- Role: closes an opening under a drone's right wing and carries the aileron's servo, so that both come out together.
- Datum: inboard end of the aileron's hinge; distances ahead of the hinge and outboard along it, heights from the chord plane.
- Opening: 23 to 64 ahead, 16 to 65 outboard, corners 3 mm. The wing's surface there lies about 7.5 below the plane at the front and 5.7 at the rear.
- Servo: 30 × 25 × 10 mm, 30 to 60 ahead, 30 to 55 outboard, centred 2.4 above the plane. Its 14 mm arm hangs down through the cover, 36 ahead, at 27 to 29 outboard, and swings 20° each way.
- Bosses in the upper skin end on the plane, 54 ahead and 21 outboard, and 48 ahead and 60 outboard. They take 2.2 × 9.5 tapping screws with 4.2 mm heads.
- Two 1 mm ribs in the upper skin, at 38 to 39 and 51 to 52 outboard, also end on the plane. They are cut to the servo's case with 0.1 mm of play, and hold its upper part fore and aft.
- Servo torque: 0.9 N m peak.
- Wet, with grit from landings.
- 300 a year.

At peak torque the arm pulls with 0.9 / 0.014 = 64 N, so the servo must sit firmly. Two ribs on the inside are cut to its case and form a saddle into which it is bonded. The saddle ends on the chord plane, so it grips only the lowest 5 − 2.4 = 2.6 mm of the case; the upper skin's two ribs hold the rest once the cover is screwed home. A failed servo is then replaced together with its cover.

The cover follows the wing's surface, is about 1.5 mm thick and lies flush, with 0.25 mm of gap all round. A slot 18 mm long and 4.5 mm wide lets the arm swing. It stays open to the weather, so the servo has to bear damp.

Two 7 mm posts rise to the chord plane and meet the bosses in the upper skin, so the screws clamp post to boss and do not bend the cover. The heads sit in 4.6 mm recesses, below the surface.

PA12 powder printing suits a small curved piece with posts and saddles at 300 a year, with no mould to pay for.

The part in CadQuery (millimetres):

```python
"""Servo cover right. Flush in the lower skin. It carries the aileron's servo, which comes out with it.

Drawn in the wing's axes: x aft, y outboard, z up from the chord plane. The brief's datum, the inboard end of the hinge,
is at x 548, y 738; from there the hinge runs outboard and 6.1 degrees forward.
"""

import math
import cadquery as cq

BOND = 0.1  # glue line
SLIDE = 0.25  # a side, where printed and moulded pieces slide together
DRAFT = 0.7  # degrees
PANEL_JOINT, TIP = 720, 1400
OUTER_ROWS = [(PANEL_JOINT, 377, 603), (950, 378, 576), (1150, 382, 545), (1280, 399, 520), (1350, 425, 507), (1385, 454, 501), (TIP, 481, 497)]
WING_LOWER = 0.036
TRAILING_LAND = 0.5  # of each skin
WING_WALL = 1.5
SURFACE_LINK = 36
SURFACE_SERVO = (30, 10, 25, 6)
RIB = 1
AILERON_HINGE = ((548, 738, 2.4), (492, 1260, 1.4))
AILERON_SERVO_Y = 30
HATCH, HATCH_SCREWS, HATCH_SEAT = (-64, -23, 16, 65), [(-54, 21), (-48, 60)], -2.5  # under each aileron servo, from the hinge's root


def row_at(rows, s):
    """The row at station s, on curves that pass through the given rows and never overshoot them."""
    rates = [[(v - u) / (b[0] - a[0]) for u, v in zip(a, b)] for a, b in zip(rows, rows[1:])]
    slopes = [rates[0], *([2 * p * q / (p + q) if p * q > 0 else 0 for p, q in zip(a, b)] for a, b in zip(rates, rates[1:])), rates[-1]]
    k = min(max(sum(r[0] <= s for r in rows) - 1, 0), len(rows) - 2)
    h = rows[k + 1][0] - rows[k][0]
    t = (s - rows[k][0]) / h
    return [(1 + 2 * t) * (1 - t) ** 2 * a + t * (1 - t) ** 2 * h * p + t * t * (3 - 2 * t) * b + t * t * (t - 1) * h * q
            for a, b, p, q in zip(rows[k], rows[k + 1], slopes[k], slopes[k + 1])]


def foil_height(x, le, te, high, wall=0.0):
    """Height of one face of a four-digit aerofoil over its chord line; with a wall, of the room under it."""
    if wall:
        turns = [k * math.pi / 60 for k in range(-30, 31)]
        return min(foil_height(x + wall * math.sin(t), le, te, high) - wall * math.cos(t) for t in turns)
    u = max(x - le, 0) / (te - le)
    return 10 * high * (0.2969 * u ** 0.5 - 0.126 * u - 0.3516 * u ** 2 + 0.2843 * u ** 3 - 0.1036 * u ** 4) + TRAILING_LAND * u


def half_foil(y, wall):
    """The section of the lower skin up to the chord line; as a room, it reaches past that line."""
    _, le, te = row_at(OUTER_ROWS, y)
    start = le + wall
    xs = [start + (te - start) * (k / 14) ** 2 for k in range(15)]
    points = [(x, -foil_height(x, le, te, WING_LOWER * (te - le), wall)) for x in xs]
    if wall:
        points[0] = (start, points[0][1] + 0.3)
    section = cq.Workplane("XZ", origin=(0, y, 0)).spline(points, parameters=list(range(15)))
    if wall:
        section = section.lineTo(te, 3).lineTo(start, 3)
    else:
        section = section.lineTo(te, 0)
    return section.close().val()


def panel_half(ys, wall=0.0):
    """The lower half of a panel through the stations ys."""
    return cq.Workplane(obj=cq.Solid.makeLoft([half_foil(y, wall) for y in ys], True))


def hinge_frame(a, b):
    """Y along the hinge from a to b, X aft."""
    along = cq.Vector(*b) - cq.Vector(*a)
    aft = along.cross(cq.Vector(0, 0, 1))
    return cq.Plane(origin=a, xDir=aft, normal=aft.cross(along))


AILERON_FRAME = hinge_frame(*AILERON_HINGE)
AILERON_BAY = hinge_frame(*[(x, y, 0) for x, y, _ in AILERON_HINGE])


def bay(z):
    """A workplane in the aileron's bay, at height z."""
    return cq.Workplane(AILERON_BAY).workplane(offset=z)


# Round a surface servo
length, wide, high, output = SURFACE_SERVO
servo_room = (
    cq.Workplane(AILERON_FRAME)
    .center(-SURFACE_LINK + output - length / 2, AILERON_SERVO_Y + high / 2)
    .box(length + 2 * BOND, high + 2, wide + 2 * BOND)
)

grow = 16 * math.tan(math.radians(DRAFT))
servo_saddles = (
    bay(-16)
    .pushPoints([((-62.5 - 24) / 2, AILERON_SERVO_Y + y + RIB / 2) for y in (8, 21)])
    .rect(62.5 - 24 + 2 * grow, RIB + 2 * grow)
    .extrude(16, taper=DRAFT)
    .cut(servo_room)
)
posts = bay(-12).pushPoints(HATCH_SCREWS).circle(7 / 2).extrude(12)

x0, x1, y0, y1 = HATCH
hatch = (
    bay(-12)
    .center((x0 + x1) / 2, (y0 + y1) / 2)
    .rect(x1 - x0 - 2 * SLIDE, y1 - y0 - 2 * SLIDE)
    .extrude(13)
    .edges("|Z")
    .fillet(3)
)

ys = (AILERON_HINGE[0][1], AILERON_HINGE[0][1] + 70)
outside = panel_half(ys).intersect(hatch)
room = panel_half(ys, WING_WALL).cut(posts).cut(servo_saddles)
arm = bay(-9).center(-SURFACE_LINK, AILERON_SERVO_Y - 1.95).rect(18, 4.5).extrude(8)  # for the servo's arm

result = (
    outside
    .cut(room)
    .cut(arm)
    .cut(bay(-12).pushPoints(HATCH_SCREWS).circle(2.5 / 2).extrude(13))
    .cut(bay(-12).pushPoints(HATCH_SCREWS).circle(4.6 / 2).extrude(HATCH_SEAT + 12))
)
```
